At the tail of a 1,000 kg pallet robot, one piece joins the two rear casters to the welded steel frame and carries the battery. Positions are in mm from the robot's centre (x across, y to the tail), heights from the floor.

- Frame: two side webs, x 242 to 250 each side, with top edges at height 100 from y 336 to 470; a cross web whose back face is at y 336 and reaches up to 150.
- Casters: plates' tops at height 100, centred on x ±135, y 450, with M8 threads at ±40 and ±30 from there.
- Battery: 20.5 kg, flat underside from y 339 to 513; lugs for M6 at y 524, x ±90 and ±150. Its underside may lie no higher than 110.
- A stand 124 wide for the charging contacts rises through this level from y 521.
- Everything stays within 568 of the centre.
- Worst load: 7.8 kN upward on one caster.
- Dry indoor use; 1,000 a year.

All the load comes from one caster, 107 mm inside the nearer web. Taken as a strip about 200 wide that spans 484 between the webs, a 10 mm plate sees roughly 200 MPa at its caster holes. S355 yields at 355, and the weld along the cross web relieves the plate further. It also welds readily to the frame.

A flat laser-cut plate is enough. It lies on the webs' edges at 100, so its top is at 110, just at the battery's limit. The caster screws go in from above, and the battery lies over them, so their eight holes are countersunk. The battery's four M6 holes are tapped straight into the plate. Both are made after welding, when the plate has finished moving.

A notch 140 wide, from y 505 to the tail edge, lets the contacts' stand through with 8 mm on each side. The rear corners are cut off to stay inside the round tail.

The model, in OpenSCAD:

```openscad
// Bridge. Stands on the rear casters and carries the battery. z = 0 is its underside, 100 above the floor.

$fn = 96;
eps = 0.01;

sides = [1, -1];  // left, right
ends = [-1, 1];  // nose, tail
web_t = 8;
cross_web_y = 328;  // front face
bridge_t = 10;
bridge_x = 280;
bridge_y = 537;
bridge_corner = [108, 67];
bridge_notch = [140, 505];  // width, start
bridge_r = 10;
caster_x = 135;
caster_y = 450;
caster_holes = [80, 60];
battery_y = 426;
battery_ears = [for (x = [-150, -90, 90, 150]) [x, 98]];
m6_hole_d = 6;
m8_clearance_d = 9;
m8_countersink_d = 17.9;

front = cross_web_y + web_t;

function corners_of(l, w) = [for (x = sides, y = ends) [x * l / 2, y * w / 2]];
function shifted(points, x, y) = [for (p = points) p + [x, y]];

bridge_caster_bolts = [
    for (s = sides)
        for (p = shifted(corners_of(caster_holes[0], caster_holes[1]), s * caster_x, caster_y)) p
];
battery_bolts = shifted(battery_ears, 0, battery_y);

module holes(points, d, depth) {
    for (p = points)
        translate([p[0], p[1], -eps])
            cylinder(d = d, h = depth + 2 * eps);
}

// 90 degree countersinks, open at z = depth
module countersunk(points, d, head_d, depth) {
    sink = (head_d - d) / 2;
    holes(points, d, depth);
    for (p = points)
        translate([p[0], p[1], depth - sink])
            cylinder(r1 = d / 2, r2 = head_d / 2 + eps, h = sink + eps);
}

module outline() {
    right = [
        [bridge_x, front],
        [bridge_x, bridge_y - bridge_corner[1]],
        [bridge_x - bridge_corner[0], bridge_y],
        [bridge_notch[0] / 2, bridge_y],
        [bridge_notch[0] / 2, bridge_notch[1]]
    ];
    left = [for (i = [len(right) - 1 : -1 : 0]) [-right[i][0], right[i][1]]];

    // round the outer and the inner corners
    offset(r = -bridge_r)
        offset(r = 2 * bridge_r)
            offset(delta = -bridge_r)
                polygon(concat(right, left));
}

difference() {
    linear_extrude(height = bridge_t) outline();
    countersunk(bridge_caster_bolts, m8_clearance_d, m8_countersink_d, bridge_t);
    holes(battery_bolts, m6_hole_d, bridge_t);
}
```
